- Upper half of a small drawing robot's body; covers the electronics and holds the speaker (27 × 5).
- Datum: floor under the marker; x forward, y left, z up, mm.
- Lower half: joint at z 30, outline R94, wheel bays beyond y ±66 for x ±43.6. Its lip rises 2.4, set in 1.1. Six 2.9 screws rise from z 37 at (52,±68.5), (-52,±67), (-70,±48).
- Bearing noses, 11.4 across, cross the bay walls at x 0, z 40; 72 N each.
- Marker tube: bore 14.5, top z 48.5; marker 12.
- Button caps, 5 across: (-76.4,±28.3), flange top z 42.6.
- Micro-B socket: (-82.8,0), top z 44.3.
- 3 mm lights: (-56.4,13.4), (-55.6,4.4), (-55.6,-4.6), (-58.4,-21.6), (-83.6,±18.1). Microphone: (-59,21).
- Header shroud, mouth 20.6 × 8.0: (50.8,58.2), top z 48.6.
- Infrared lamps face forward: y ±46.2, z 30, sleeves 8 across.
- Infrared receiver faces forward: (83.5,0), lens at z 27.4.
- Radio lamp: seen through holes at (33.2,56.8) and (37.9,56.8).
- Light sensors look up at 45° from sleeves 8.2 across: 0 and ±30° about (24.5,0), mouths 45.3 out, z 55.5.
- Speaker's strap: two 2.2 screws, 35.2 apart; its foam is 2 thick when fitted.
- 10,000 a year.

The many openings decide the shape. I mould the shell in ABS with 2 mm walls and 1.5° draft, and let every opening face up or down. The infrared lamps' barrels are split at the joint, and the bearing noses lie under arches that are open below, so the mould needs no slides.

An arch bears 72 / (11.4 × 2) = 3.2 MPa. A skirt 0.95 mm thick overlaps the lower half's lip with 0.15 mm of play, and six posts take the screws.

The marker port narrows from 14 to a 12.4 mm land that guides the barrel. It ends in a 14.4 mm spigot, which the tube centres. Guides over the button caps leave their flanges 0.6 mm free, so that the shell never holds a switch down. The speaker sits under a grille of three slotted rings, between two bosses for its strap. The light sensors look out through upright oval holes in shallow dishes.

The part in build123d (millimetres):

```python
"""Top shell."""

import functools
import math
from build123d import *

RIM_R, SEAM, WALL, DRAFT = 94, 30, 2, 1.5
REVEAL, LIP = 0.4, 2.4  # gap at the seam, height of the chassis' lip
BAY_X, BAY_Y, BAY_R = 43.6, 66, 4.8  # wheel bays
WING = ((62, 70.7), (72.6, 42), (85.8, 38.4))  # front edge of a wing, root of the emitter's notch, corner of the brow
AXLE_Z = 40
HOOD_Y, HOOD_R, HOOD_BORE, COLLAR_X = 46.2, 6.2, 8.2, 74.5  # barrels round the infrared emitters
HOOD_LIP, HOOD_LIP_T, HOOD_WEB = (6, 10.4), 2, 10  # the arch that stands on each barrel's mouth: half its width and its height; its thickness; its web
HOOD_MOUTH, HOOD_STEP = 7, 77.4  # the step keeps the emitter's sleeve in
POSTS, POST_Z = ((52, 68.5), (-52, 67), (-70, 48)), 37  # the screws that close the body
PEN_BORE, PEN_GUIDE, PEN_JOINT = 14, 12.4, 48.5  # the port narrows to guide a fine-point permanent marker by its 12 mm barrel
PEN_SPIGOT = (14.4, 2)
DECK = ((-100, 45), (-52, 51.8), (-40, 57.8), (12, 57.8), (26, 51.8), (64, 51), (100, 48))  # wings and shoulders, from the side
CROWN_Z, CROWN_Y, NOSE_X, FLANK = 69, 37.3, 24.5, 45
FLARE_X, FLARE = -52, 32  # the fins spread from here
CROWN = ((-100, 54), (FLARE_X, 57.6), (-40.5, CROWN_Z), (NOSE_X + 2, CROWN_Z), (100, 65))  # fins and crown, from the side
FOOT, BLEND = SEAM + 4, 1.5
HOLLOW_Z, HOLLOW_R, HOLLOW_SLOPE = 63, 18.8, 50
GRILLE_X, GRILLE_BRIDGE, GRILLE_SINK = -23.6, 2, 0.6  # the bridges of the two inner rings lie sunk
GRILLE = ((2.6, 4.6, 3), (7.7, 9.5, 6), (12.1, 13.7, 6))  # inner radius, outer radius and number of slots in each ring
CHEEK_Z, CHEEK_R, CHEEK_AT, CHEEK_FACING = 59.2, 240, (58, 35), -43
EYE_ANGLES, EYE_R, EYE_HOLE = (-30, 0, 30), 46, (4.2, 6.2)  # light sensors, about the middle of the nose
DISH_R, DISH_DEPTH, DISH_Z = 28, 1.4, 59
RIDGE_R, RIDGE_W, RIDGE_H, RIB_FROM = (2, 37.2), 12, 1.1, 8
NOTCH = (7.4, 4.6, 2.6)  # in the brow, over the receiver: mouth, root, depth
PANEL_Z, PANEL_X, PANEL_Y, PANEL_SPREAD, PANEL_SLOPE = 44, -51.2, 22.8, 27.7, 33
STEP_X, STEP_R, FIELD_Z, MIDDLE_Z, MIDDLE_SPREAD = -60.2, 84, 46, 47.2, 15.3
USB_X, POCKET, POCKET_Z = -82.8, (11.2, 12.6), 44.5
USB_SLOT, USB_ANGLE = (2.9, 7.9), 180  # the socket's wide side faces the tail
BUTTON = (-76.4, 28.3)
BUTTON_D = 5
BUTTON_FLANGE = 42.6
BUTTON_PLAY = 0.6
USER_LIGHTS = ((-56.4, 13.4), (-55.6, 4.4), (-55.6, -4.6))
POWER_LIGHT, MICROPHONE, STATUS_LIGHT = (-58.4, -21.6), (-59, 21), (-83.6, 18.1)
HEADER, HEADER_WINDOW, SHROUD_TOP = (50.8, 58.2), (20.8, 8.2), 48.6
RADIO_HOLES = ((33.2, 56.8, 2.2), (37.9, 56.8, 1.2))
SPEAKER_D = 27
SPEAKER_H = 5
STRAP_Y = 17.6
PAD_FITTED = 2
ROOF = HOLLOW_Z - WALL
STRAP_Z = ROOF - SPEAKER_H - PAD_FITTED
NOSE_D = 11.4
NOSE_SEAT = NOSE_D / 2 + 0.1  # in the shell's arch and the chassis' tongue, which take the wheel's load
EMITTER_X = 63.5
SMALL_PILOT, SMALL_BOSS, LARGE_PILOT, LARGE_BOSS = 1.7, 4.8, 2.3, 5.8  # for thread-forming screws of 2.2 and 2.9


def tan(angle):
    return math.tan(math.radians(angle))


def cos(angle):
    return math.cos(math.radians(angle))


def polar(radius, angle, centre=(0, 0)):
    return centre[0] + radius * cos(angle), centre[1] + radius * cos(angle - 90)


def both(*points):
    """Each point and its mirror image on the other side of the robot."""
    return [(p[0], side * p[1], *p[2:]) for p in points for side in (1, -1)]


UP = (Align.CENTER, Align.CENTER, Align.MIN)
DOWN = (Align.CENTER, Align.CENTER, Align.MAX)


def leaning(at, heading, lean, inset=0):
    """The plane of a wall through a point: it faces the heading, leans back, and is set in by inset."""
    normal = Vector(*polar(cos(lean), heading), cos(lean - 90))
    return Plane(Vector(at) - normal * inset, z_dir=normal)


def creases(shape, above):
    """The edges above a height at which two faces meet at an angle."""
    sides = {}
    for face in shape.faces():
        for edge in face.edges():
            if min((edge @ 0).Z, (edge @ 1).Z) > above:
                sides.setdefault(edge, []).append(face.normal_at(edge @ 0.5))
    return [edge for edge, normals in sides.items() if len(normals) == 2 and normals[0].get_angle(normals[1]) > 12]


@functools.cache
def plan(inset=0):
    """The outline at the seam: a circle less the wheel bays and the emitters' notches."""
    with BuildSketch() as outline:
        Circle(RIM_R)
        with Locations(both((0, BAY_Y + 20))):
            Rectangle(2 * BAY_X, 40, mode=Mode.SUBTRACT)
        tip, root, brow = map(Vector, WING)
        for side in (1, -1):
            Polygon(*[(p.X, side * p.Y) for p in (tip * 2 - root, root, brow * 2 - root)][::side], align=None, mode=Mode.SUBTRACT)
        fillet([v for v in outline.vertices() if abs(v.X) < BAY_X + 1], BAY_R)
        fillet([v for v in outline.vertices() if v.X > tip.X - 1], 3)
        if inset:
            offset(amount=-inset)
    return outline.sketch


@functools.cache
def side_walls(inset, height):
    """The plan drawn up or down from the seam, with draft."""
    with BuildPart() as part:
        extrude(Pos(0, 0, SEAM) * plan(inset), abs(height), dir=(0, 0, math.copysign(1, height)), taper=DRAFT)
    return part.part


def under(line, inset, blends):
    """All that lies under a line of the side view."""
    with BuildPart() as part:
        with BuildSketch(Plane.XZ) as view:
            Polygon((line[0][0], 0), (line[-1][0], 0), *line[::-1], align=None)
            if inset:
                offset(amount=-inset, kind=Kind.INTERSECTION)
            for corner, radius in zip(line[1:-1], blends):
                if radius and not inset:
                    fillet(view.vertices().sort_by_distance(corner)[0], radius)
        extrude(amount=RIM_R + 10, both=True)
    return part.part


def flank_y(z, inset=0):
    return CROWN_Y + (CROWN_Z - z) * tan(FLANK) - inset / cos(FLANK)


def crown(inset):
    """The crown with its round nose, and the fins that spread from its tail."""
    with BuildPart() as fins:
        with Locations((FLARE_X - 20, 0, FOOT)):
            Box(60, 2 * RIM_R, CROWN_Z - FOOT + 2, align=UP)
        for side in (1, -1):
            normal = Vector(tan(FLARE), side, tan(FLANK)).normalized()
            split(bisect_by=Plane(Vector(FLARE_X, side * CROWN_Y, CROWN_Z) - normal * inset, z_dir=normal), keep=Keep.BOTTOM)
    with BuildPart() as part:
        with BuildSketch(Plane.XY.offset(FOOT)):
            with Locations((NOSE_X - RIM_R, 0)):
                SlotCenterToCenter(2 * RIM_R, 2 * flank_y(FOOT, inset))
        extrude(amount=CROWN_Z - FOOT + 2, taper=FLANK)
        add(fins.part)
        add(under(CROWN, inset, (0, 0, 150)), mode=Mode.INTERSECT)
    return part.part


def cheeks(inset):
    """The flanks, carried on past the nose toward the front corners."""
    base, top = CHEEK_Z - 12, CHEEK_Z - inset
    with BuildPart() as part:
        with Locations((NOSE_X, flank_y(base, inset) - 0.2 - CHEEK_R, base)):
            Cone(CHEEK_R, CHEEK_R - (top - base) * tan(FLANK), top - base, align=UP)
        with Locations((NOSE_X + 25, CHEEK_AT[1] + 14, base - 1)):
            Box(60, 40, 20, align=UP, mode=Mode.INTERSECT)
        split(bisect_by=leaning((*CHEEK_AT, CHEEK_Z), CHEEK_FACING, 15, inset), keep=Keep.BOTTOM)
        add(side_walls(inset, CROWN_Z - SEAM + 2), mode=Mode.INTERSECT)
        if not inset:
            fillet([e for e in creases(part.part, base - 1) if e.center().Z > base + 1 and e.center().X > NOSE_X and e.center().Y > CHEEK_AT[1] - 3], BLEND)
        mirror(about=Plane.XZ)
    return part.part


def panel_well(inset):
    """The room between the fins, over the rear panel."""
    with BuildPart() as part:
        with Locations((-75, 0, PANEL_Z - inset)):
            Box(110, 160, 30, align=UP)
        for side, heading in ((1, 180), (1, -90 - PANEL_SPREAD), (-1, 90 + PANEL_SPREAD)):
            split(bisect_by=leaning((PANEL_X, side * PANEL_Y, PANEL_Z), heading, PANEL_SLOPE, inset))
    return part.part


def hollow(inset):
    """The U-shaped hollow round the pen port and the grille."""
    radius = HOLLOW_R + inset * tan(45 - HOLLOW_SLOPE / 2) + 10 * tan(HOLLOW_SLOPE)
    with BuildPart() as part:
        with BuildSketch(Plane.XY.offset(HOLLOW_Z + 10 - inset)):
            with Locations((-25, 0)):
                SlotCenterToCenter(50, 2 * radius)
        extrude(amount=10, dir=(0, 0, -1), taper=HOLLOW_SLOPE)
        split(bisect_by=Plane.YZ.offset(-44))
    return part.part


def field(inset, top, spread):
    """A raised field of the rear panel, behind the curved step."""
    base = PANEL_Z - 3
    with BuildPart() as part:
        with Locations((STEP_X - STEP_R + FIELD_Z - top, 0, base)):
            Cone(STEP_R - inset + (top - base) * tan(25), STEP_R - inset + inset * tan(25), top - inset - base, align=UP)
        for side in (1, -1):
            split(bisect_by=leaning((0, 0, top), side * (90 - spread), 20, inset), keep=Keep.BOTTOM)
        add(side_walls(inset + (0 if inset else (top - PANEL_Z) / 8), CROWN_Z - SEAM + 2), mode=Mode.INTERSECT)
        if not inset:
            fillet(part.edges().group_by(Axis.Z)[-1], 0.8)
    return part.part


def hoods():
    """The two barrels round the infrared emitters; the seam runs through their axes."""
    with BuildPart() as part:
        with Locations(both((COLLAR_X, HOOD_Y, SEAM))):
            Cylinder(HOOD_R, 2 * (COLLAR_X - WING[0][0]), rotation=(0, 90, 0))
        with Locations(both((COLLAR_X - 5, HOOD_Y, SEAM))):
            Cylinder(HOOD_R + 0.8, 10, rotation=(0, 90, 0))
        Cylinder(RIM_R - 0.1, 2 * CROWN_Z, mode=Mode.INTERSECT)
    return part.part


def hood_lips():
    """The arch on each barrel's mouth, and the web by which it runs into the brow."""
    outer, height = RIM_R - 0.2, HOOD_LIP[1] + 2
    with BuildPart() as lips:
        with BuildSketch(Plane.YZ.offset(COLLAR_X - 5)):
            with Locations((HOOD_Y, SEAM)):
                Ellipse(*HOOD_LIP)
                Rectangle(HOOD_WEB, HOOD_LIP[1], align=(Align.MAX, Align.MIN))
            mirror(about=Plane.YZ)
        extrude(amount=20)
        with Locations((0, 0, SEAM)):
            Cone(outer, outer - height * tan(DRAFT), height, align=UP, mode=Mode.INTERSECT)
            Cone(outer - HOOD_LIP_T, outer - HOOD_LIP_T + height * tan(DRAFT), height, align=UP, mode=Mode.SUBTRACT)
    return lips.part


def hood_bores():
    with BuildPart() as bores:
        for diameter, x in ((HOOD_BORE, HOOD_STEP), (HOOD_MOUTH, RIM_R)):
            with Locations(both(((EMITTER_X + x) / 2, HOOD_Y, SEAM))):
                Cylinder(diameter / 2, x - EMITTER_X, rotation=(0, 90, 0))
    return bores.part


@functools.cache
def top_skin(inset):
    """The top shell as one solid: its outside, or with inset a surface within the wall or the room inside."""
    with BuildPart() as skin:
        add(under(DECK, inset, (4, 4, 4, 4, 60)))
        add(crown(inset))
        add(side_walls(inset, CROWN_Z - SEAM + 2), mode=Mode.INTERSECT)
        add([panel_well(inset), hollow(inset)], mode=Mode.SUBTRACT)
        if not inset:
            fillet(creases(skin.part, FOOT), BLEND)
        # dishes round the light sensors
        out = DISH_R - DISH_DEPTH
        with Locations([(*polar(flank_y(DISH_Z) + out * cos(FLANK), a, (NOSE_X, 0)), DISH_Z + out * cos(FLANK - 90)) for a in EYE_ANGLES]):
            Sphere(DISH_R + inset, mode=Mode.SUBTRACT)
        add(cheeks(inset))
        add(field(inset, FIELD_Z, PANEL_SPREAD + 2))
        add(field(inset, MIDDLE_Z, MIDDLE_SPREAD))
        # pocket for the USB plug
        with BuildSketch(Plane.XY.offset(POCKET_Z - inset)):
            with Locations((USB_X, 0)):
                RectangleRounded(POCKET[0] + 1.4 * inset, POCKET[1] + 1.4 * inset, 0.8 + inset)
        extrude(amount=5, taper=-22, mode=Mode.SUBTRACT)
        if not inset:
            fillet([e for e in skin.edges().filter_by_position(Axis.Z, MIDDLE_Z - 0.01, MIDDLE_Z + 0.01) if math.dist(tuple(e @ 0.5)[:2], (USB_X, 0)) < POCKET[0]], 1)
        # notch over the receiver
        mouth, root, depth = NOTCH
        with BuildSketch(Plane.XY.offset(SEAM)):
            x = RIM_R - depth - inset
            Polygon((x, root / 2 + inset / 2), (x, -root / 2 - inset / 2), (x + 2 * depth, root / 2 - mouth - inset / 2), (x + 2 * depth, mouth - root / 2 + inset / 2), align=None)
        extrude(amount=25, taper=-DRAFT, mode=Mode.SUBTRACT)
    return skin.part


def boss(diameter, height, draft=0.6):
    """A round post that stands on z = 0 and has this diameter at its free end; with a negative height it hangs."""
    with BuildPart() as part:
        radii = diameter / 2 + abs(height) * tan(draft), diameter / 2
        Cone(*(radii if height > 0 else radii[::-1]), abs(height), align=UP if height > 0 else DOWN)
    return part.part


def pilot(diameter, depth):
    """The hole for a thread-forming screw, with its lead-in. It runs up from z = 0, or down with a negative depth."""
    mouth, way = diameter / 2 + 0.04, math.copysign(1, depth)
    with BuildPart() as hole:
        with BuildSketch(Plane.XZ):
            Polygon(*[(0, 0), (mouth + 0.3, 0), (mouth, 0.4 * way), (mouth - abs(depth) * tan(0.6), depth), (0, depth)][::int(way)], align=None)
        revolve()
    return hole.part


def ridge():
    """One of the low ridges that point to the light sensors, with the fine rib on its back."""
    (start, end), fall = RIDGE_R, (CROWN[-2][1] - CROWN[-1][1]) / (CROWN[-1][0] - CROWN[-2][0])
    low, high = -0.25, RIDGE_H - fall * (end - start)
    with BuildPart() as part:
        for x, top, half in ((start, low, 0.6), (end + 4, low + (high - low) * (end + 4 - start) / (end - start), RIDGE_W / 2)):
            with BuildSketch(Plane.YZ.offset(x)):
                Polygon((0, top), (-1.4 * half, top - 1.4 * RIDGE_H * half / (RIDGE_W / 2)), (-1.4 * half, -4), (1.4 * half, -4), (1.4 * half, top - 1.4 * RIDGE_H * half / (RIDGE_W / 2)), align=None)
        loft(ruled=True)
        with BuildSketch(Plane((0, 0, low - 0.3), z_dir=(low - high, 0, end - start), x_dir=(end - start, 0, high - low))):
            with Locations(((RIB_FROM + end - 2) / 2, 0)):
                SlotOverall(end - 2 - RIB_FROM, 1.5)
        extrude(amount=0.65, taper=25)
        with Locations((0, 0, -3.5)):
            Cone(end + 3.4, end - 1.6, 5, align=UP, mode=Mode.INTERSECT)
        split(bisect_by=Plane.XY.offset(-3.2))
        fillet([e for e in part.faces().sort_by(Axis.X)[-1].edges() if min((e @ 0).Z, (e @ 1).Z) > -3], BLEND)
    return part.part


def micro_b(depth, width):
    """The outline of a USB micro-B shell, with its wide side toward +x."""
    with BuildSketch() as outline:
        Rectangle(depth, width)
        chamfer(outline.vertices().group_by(Axis.X)[0], 0.4 * depth)
        fillet(outline.vertices().group_by(Axis.X)[-1], 0.15 * depth)
    return outline.sketch


def rim_band(outer, inner, z0, z1):
    """A band between two insets of the plan; with an inner one of 0, all that lies within the outer."""
    with BuildPart() as part:
        extrude(Pos(0, 0, z0) * (plan(outer) - plan(inner) if inner else plan(outer)), z1 - z0, dir=(0, 0, 1))
    return part.part


@functools.cache
def make_top_shell():
    with BuildPart() as shell:
        add([top_skin(0), hoods(), hood_lips()])
        with Locations((NOSE_X, 0, CROWN_Z)):
            with PolarLocations(0, len(EYE_ANGLES), EYE_ANGLES[0], 90):
                add(ridge())
        add(top_skin(WALL), mode=Mode.SUBTRACT)
        split(bisect_by=Plane.XY.offset(SEAM + REVEAL))
        # rebate for the chassis' lip, bores for the emitters, arches over the axles
        add(rim_band(0.95, 0, SEAM, SEAM + LIP + 0.3), mode=Mode.SUBTRACT)
        add(hood_bores(), mode=Mode.SUBTRACT)
        with BuildSketch(Plane.XZ):
            with Locations((0, AXLE_Z)):
                Circle(NOSE_SEAT)
            jamb = ((NOSE_SEAT + 0.75, SEAM), (NOSE_SEAT + 0.5, AXLE_Z - 2.5), (NOSE_SEAT, AXLE_Z))
            Polygon(*jamb, *[(-x, z) for x, z in jamb[::-1]], align=None)
        extrude(amount=BAY_Y + 1, both=True, mode=Mode.SUBTRACT)
        # posts for the body's screws
        for (x, y), top in zip(POSTS, (50.2, 50.6, 55.2)):
            with Locations(both((x, y, top))):
                add(boss(LARGE_BOSS, POST_Z - top))
            with Locations(both((x, y, POST_Z))):
                add(pilot(LARGE_PILOT, top - POST_Z - 0.7), mode=Mode.SUBTRACT)
        # pen port: its collar narrows to the marker's upper guide, and ends in the spigot
        spigot, depth = PEN_SPIGOT[0] / 2, PEN_JOINT - PEN_SPIGOT[1]
        with Locations((0, 0, ROOF + 0.5)):
            add(boss(PEN_BORE + 3, PEN_JOINT + 0.3 - ROOF - 0.5))
        with BuildSketch(Plane.XZ):
            Polygon((0, depth), (spigot - 0.3, depth), (spigot, depth + 0.5), (spigot, PEN_JOINT + 0.3), (0, PEN_JOINT + 0.3), align=None)
        revolve()
        with BuildSketch(Plane.XZ):
            Polygon((0, depth), (PEN_GUIDE / 2, depth), (PEN_GUIDE / 2 + 0.03, PEN_JOINT + 0.8), (PEN_BORE / 2 - 0.13, PEN_JOINT + 2), (PEN_BORE / 2, HOLLOW_Z), (0, HOLLOW_Z), align=None)
        revolve(mode=Mode.SUBTRACT)
        fillet([e for e in shell.edges().filter_by(GeomType.CIRCLE) if abs(e.radius - PEN_BORE / 2) < 0.01 and abs(e.arc_center.Z - HOLLOW_Z) < 0.01], 1.2)
        # grille, with the speaker's seat and the strap's bosses under it
        for inner, outer, slots in GRILLE:
            with BuildSketch(Plane((GRILLE_X, 0, ROOF - 0.2))):
                Circle(outer)
                Circle(inner, mode=Mode.SUBTRACT)
                with PolarLocations(outer, slots):
                    Rectangle(2 * outer, GRILLE_BRIDGE, mode=Mode.SUBTRACT)
            extrude(amount=WALL + 0.4, mode=Mode.SUBTRACT)
        with BuildSketch(Plane((GRILLE_X, 0, HOLLOW_Z - GRILLE_SINK))):
            for inner, outer, _ in GRILLE[1::-1]:
                Circle(outer)
                Circle(inner, mode=Mode.SUBTRACT)
        extrude(amount=GRILLE_SINK, mode=Mode.SUBTRACT)
        with BuildSketch(Plane((GRILLE_X, 0, ROOF + 0.5))):
            Circle(SPEAKER_D / 2 + 1.9)
            Circle(SPEAKER_D / 2 + 0.35, mode=Mode.SUBTRACT)
            Rectangle(17, 2 * SPEAKER_D, mode=Mode.INTERSECT)
        extrude(amount=-3)
        with Locations(both((GRILLE_X, STRAP_Y, ROOF + 0.5))):
            add(boss(SMALL_BOSS, STRAP_Z - ROOF - 0.5))
        with Locations(both((GRILLE_X, STRAP_Y, STRAP_Z))):
            add(pilot(SMALL_PILOT, ROOF + 0.6 - STRAP_Z), mode=Mode.SUBTRACT)
        # buttons: a guide that traps the cap's flange, and a dish for the finger
        with Locations(both((*BUTTON, FIELD_Z - 1))):
            add(boss(BUTTON_D + 3.6, BUTTON_FLANGE + BUTTON_PLAY - FIELD_Z + 1))
        with Locations(both((*BUTTON, FIELD_Z - 1.1))):
            Cylinder(BUTTON_D / 2 + 0.35, 8, mode=Mode.SUBTRACT)
            Cone(BUTTON_D / 2 + 0.5, BUTTON_D / 2 + 2.1, 1.3, align=UP, mode=Mode.SUBTRACT)
        with BuildSketch(Plane.XY.offset(FIELD_Z - 0.3)):
            with Locations((BUTTON[0] - 7, BUTTON[1] + 2.6)):
                RegularPolygon(1.6, 3, rotation=60)
        extrude(amount=0.5, mode=Mode.SUBTRACT)
        # lights, microphone, USB socket, header, radio lamp and light sensors
        with BuildSketch(Plane.XY.offset(PANEL_Z - WALL - 1)):
            with Locations(*USER_LIGHTS, POWER_LIGHT, *both(STATUS_LIGHT)):
                Circle(1.65)
            with Locations(MICROPHONE):
                Circle(1.15)
            with Locations((USB_X, 0)):
                add(micro_b(*USB_SLOT).rotate(Axis.Z, USB_ANGLE))
        extrude(amount=8, mode=Mode.SUBTRACT)
        with BuildSketch(Plane.XY.offset(SHROUD_TOP - 1)):
            with Locations(HEADER):
                RectangleRounded(*HEADER_WINDOW, 0.3)
            for x, y, diameter in RADIO_HOLES:
                with Locations((x, y)):
                    Circle(diameter / 2)
        extrude(amount=8, mode=Mode.SUBTRACT)
        with BuildSketch(Plane((NOSE_X, 0, DISH_Z - 7))):
            with PolarLocations(EYE_R, len(EYE_ANGLES), EYE_ANGLES[0], 90):
                Ellipse(EYE_HOLE[0] / 2, EYE_HOLE[1] / 2)
        extrude(amount=12, mode=Mode.SUBTRACT)
    return shell.part


result = make_top_shell()
```
